A mower's edge cutter needs a body that holds its motor, roofs its blades and moves 20 mm up or down from mid height, riding up freely over bumps; it lives in wet grass, 30,000 a year. Datum is the cutter's axis at the blade plane, x to the tail, y outward: a fixed bore, 67.3 mm across at its mouth and 65.8 at its top, guides it from 37 to 123 mm up, with a slot in front that narrows from 18.4 mm at the mouth to 17.5 at its end, 88 up; a turning ramp of 19 to 22 mm radius supports it 94 mm up on the +y side; the motor's 61 mm flange meets it 14 mm up, with three screws on a 54 mm circle and leads to the front. Blades sweep 49 mm; their guard, 56 mm in radius, bolts on 7.5 mm up at (±50, 35) and (-50, -35), and y below -44 stays open. Two screws of the mower's side guard, at (±42, 18) above the roof, go in from below; their heads are 9.1 mm across.

One moulding does three jobs: a tube to slide, a canopy to cover the blades, and a finger to rest on the ramp. The tube is 61 mm across at its foot. Four thin ribs touch the bore instead of its whole skin, with 0.2 to 0.6 mm of play on each side over the travel, so grit has somewhere to go. Two more ribs run in the front slot and stop it turning, and a window between them passes the motor's plugs.

The finger only rests on the ramp, so a bump lifts the carrier clear. It is 5 mm wide and 8 deep, and its half-round underside leaves a section modulus of 42 mm³. Ten times the unit's 5 N weight, 8 mm from the wall, gives 50 x 8 / 42 = 9.5 MPa, about a tenth of what damp glass-filled nylon bears.

Glass-filled nylon takes the sliding and the motor's screws. Flutes in the tube's outside core out the three screw bosses, which would otherwise be thick. The guard comes off at every blade change, so its screws get M4 metal inserts in three lugs.

CAD program (FreeCAD, mm):

```python
"""Trimmer carrier, drawn at mid height. z counts from the ground, so the brief's datum, the blade plane, lies at z = CUT_Z."""

import math
import FreeCAD as App
import Part
from FreeCAD import Vector

WALL = 2.5
DRAFT = 1
CORNER = WALL / 2
SHUT_OFF = 3  # the lean of edges at which the mould's halves close on each other
BIG_WELL = 10.6
SMALL_PILOT = 2.3
SMALL_BOSS = 6
M4_INSERT = 5
CUT_Z = 40
CUT_TRAVEL = 20
KNOB_ANGLE = 90
GUARD_SCREWS = [(-42, 18), (42, 18)]
CARRIER_Z, CARRIER_TOP, CARRIER_R, CARRIER_PCD = 54, 142, 30.5, 54
SLOT_ANGLE, SLOT_TOP, KEY_RIB_Y, TRIM_LEAD_Z = 180, 128, 7.9, 66
CAM_R = 22
FINGER_Z = 134
FINGER_W = 5
BASKET_R = 56
BASKET_TOP = CUT_Z + 7.5
BASKET_OPEN = -44
BASKET_SCREWS = [(50, 35), (-50, 35), (-50, -35)]


def outline(corners, z=0.0, inset=0.0):
    """A closed wire through counter-clockwise convex corners (x, y, radius), its sides moved in by inset."""
    points = [Vector(c[0], c[1], z) for c in corners]
    ways = [(b - a).normalize() for a, b in zip(points, points[1:] + points[:1])]
    inward = [Vector(-w.y, w.x, 0) for w in ways]
    ends, edges = [], []
    for k, corner in enumerate(corners):
        p = points[k] + (inward[k - 1] + inward[k]) * (inset / (1 + inward[k - 1].dot(inward[k])))
        radius = corner[2] - inset if len(corner) > 2 and corner[2] else 0
        half = ways[k - 1].getAngle(ways[k]) / 2
        reach = radius * math.tan(half)
        middle = p + (inward[k - 1] + inward[k]).normalize() * (radius / math.cos(half) - radius)
        ends.append((p - ways[k - 1] * reach, middle, p + ways[k] * reach, radius))
    for (a, middle, b, radius), following in zip(ends, ends[1:] + ends[:1]):
        if radius:
            edges.append(Part.Arc(a, middle, b).toShape())
        edges.append(Part.LineSegment(b, following[0]).toShape())
    return Part.Wire(edges)


def span(x0, x1, y0, y1, r=0):
    return [(x0, y0, r), (x1, y0, r), (x1, y1, r), (x0, y1, r)]


def lean(height, draft=DRAFT):
    return abs(height) * math.tan(math.radians(draft))


def prism(corners, z0, z1, draft=DRAFT):
    """The outline at z0, narrowing by the draft toward z1."""
    return Part.makeLoft([outline(corners, z0), outline(corners, z1, lean(z1 - z0, draft))], True, True)


def peg(x, y, z0, z1, d, draft=0.0):
    """A round boss or core pin of diameter d at z0, widening by the draft toward z1."""
    base, way, height = Vector(x, y, z0), Vector(0, 0, z1 - z0), abs(z1 - z0)
    if draft:
        return Part.makeCone(d / 2, d / 2 + lean(height, draft), height, base, way)
    return Part.makeCylinder(d / 2, height, base, way)


def pilot(x, y, mouth, end, d):
    """A cored hole with half a degree of draft, d across halfway down."""
    return peg(x, y, mouth, end, d + lean(end - mouth, 0.55), -0.55)


def rib(x0, x1, y, tip_z, root_z, thick=1.6):
    """A rib along x, thick at its tip, with half a degree of draft."""
    return prism(span(x0, x1, y - thick / 2, y + thick / 2), tip_z, root_z, -0.55)


def spun(shape, angle):
    """A copy turned about the z axis."""
    return shape.rotated(Vector(0, 0, 0), Vector(0, 0, 1), angle)


def turned(corners):
    """A round piece from half its section, as corners (radius, z); its seam lies at -y."""
    face = Part.Face(outline(corners)).rotated(Vector(0, 0, 0), Vector(1, 0, 0), 90)
    return spun(face, -90).revolve(Vector(0, 0, 0), Vector(0, 0, 1), 360)


def carrier_form(inset=0.0):
    return peg(0, 0, CARRIER_Z - bool(inset), CARRIER_TOP, 2 * (CARRIER_R - inset), -0.6)


def canopy_form(inset=0.0):
    """The carrier's roof over the trimmer's blades."""
    top, rim = CARRIER_Z + WALL - inset, BASKET_R - inset
    return turned([(0, BASKET_TOP - inset), (rim, BASKET_TOP - inset), (rim - 0.1, BASKET_TOP + 1.5 - 0.5 * inset), (42 - 0.25 * inset, top, 6), (0, top)])


def basket_lugs(z0, z1):
    return [spun(prism(span(BASKET_R - 9, math.hypot(x, y) + 5.5, -5.5, 5.5, 5.2), z0, z1), math.degrees(math.atan2(y, x))) for x, y in BASKET_SCREWS]


def carrier_flutes():
    """They core the motor's screw bosses out."""
    flute = prism([(28.2, -0.8), (32, -3.8), (32, 3.8), (28.2, 0.8)], CARRIER_Z + 13, CARRIER_TOP + 1, -0.6)
    return [spun(flute, SLOT_ANGLE + a) for a in (60, 180, 300)]


def carrier_window():
    """The motor's plugs pass this window."""
    return spun(prism(span(24, CARRIER_R + 1.4, -KEY_RIB_Y + 1.1, KEY_RIB_Y - 1.1), CARRIER_Z - 1, TRIM_LEAD_Z + 8, SHUT_OFF), SLOT_ANGLE)


webs = [spun(rib(0.7 * math.hypot(x, y), 0.95 * math.hypot(x, y), 0, BASKET_TOP + 6.5, BASKET_TOP + 1, 2), math.degrees(math.atan2(y, x))) for x, y in BASKET_SCREWS]
inserts = [peg(x, y, BASKET_TOP, BASKET_TOP + 7, 2 * M4_INSERT, -1) for x, y in BASKET_SCREWS]
carrier = canopy_form().fuse(basket_lugs(BASKET_TOP, BASKET_TOP + WALL) + webs + inserts).removeSplitter()

carrier = carrier.cut(canopy_form(WALL)).removeSplitter()
carrier = carrier.cut(prism(span(-45, 45, -70, BASKET_OPEN), BASKET_TOP - 1, CARRIER_Z + 4))
carrier = carrier.cut([peg(x, y, BASKET_TOP - 1, BASKET_TOP + 8, M4_INSERT) for x, y in BASKET_SCREWS])
carrier = carrier.cut([peg(x, y, CARRIER_Z + 3, BASKET_TOP, BIG_WELL - 0.8, 0.6) for x, y in GUARD_SCREWS])  # a driver reaches the side guard's screws through these

# the tube's seam lies under a rib
carrier = carrier.fuse(spun(carrier_form(), 45)).removeSplitter()
foot = [
    e for e in carrier.Edges
    if isinstance(e.Curve, Part.Circle)
    and abs(e.Curve.Center.z - CARRIER_Z - WALL) < 0.01
    and abs(e.Curve.Radius - CARRIER_R) < 0.5
]
carrier = carrier.makeFillet(CORNER, foot)

ribs = [spun(rib(28.5, 32.65, 0, CARRIER_TOP, CARRIER_Z, 1.2), a) for a in (45, 135, 225, 315)]
ribs += [spun(rib(28, 35, s * KEY_RIB_Y, SLOT_TOP - CUT_TRAVEL - 1, CARRIER_Z, 1.2), SLOT_ANGLE) for s in (-1, 1)]
carrier = carrier.fuse(ribs).removeSplitter()

screw_angles = [SLOT_ANGLE - 180 + a for a in (0, 120, 240)]
bosses = [spun(peg(CARRIER_PCD / 2, 0, CARRIER_Z, CARRIER_TOP, SMALL_BOSS - 0.6, 0.5), a) for a in screw_angles]
# the finger that rests on the cam
finger_start = Vector(CAM_R - 5.5, 0, FINGER_Z + FINGER_W / 2)
finger_length = CARRIER_R - finger_start.x
finger = Part.makeBox(finger_length, FINGER_W, CARRIER_TOP - finger_start.z, finger_start - Vector(0, FINGER_W / 2, 0))
finger = finger.fuse(Part.makeCylinder(FINGER_W / 2, finger_length, finger_start, Vector(1, 0, 0))).removeSplitter()
finger = spun(finger, KNOB_ANGLE)
carrier = carrier.cut(carrier_form(WALL).cut(bosses + [finger])).removeSplitter()

carrier = carrier.cut(carrier_window())
carrier = carrier.cut([spun(pilot(CARRIER_PCD / 2, 0, CARRIER_Z - 1, CARRIER_Z + 10, SMALL_PILOT), a) for a in screw_angles])
carrier = carrier.cut(carrier_flutes())

result = carrier.removeSplitter()
Part.show(result)
```
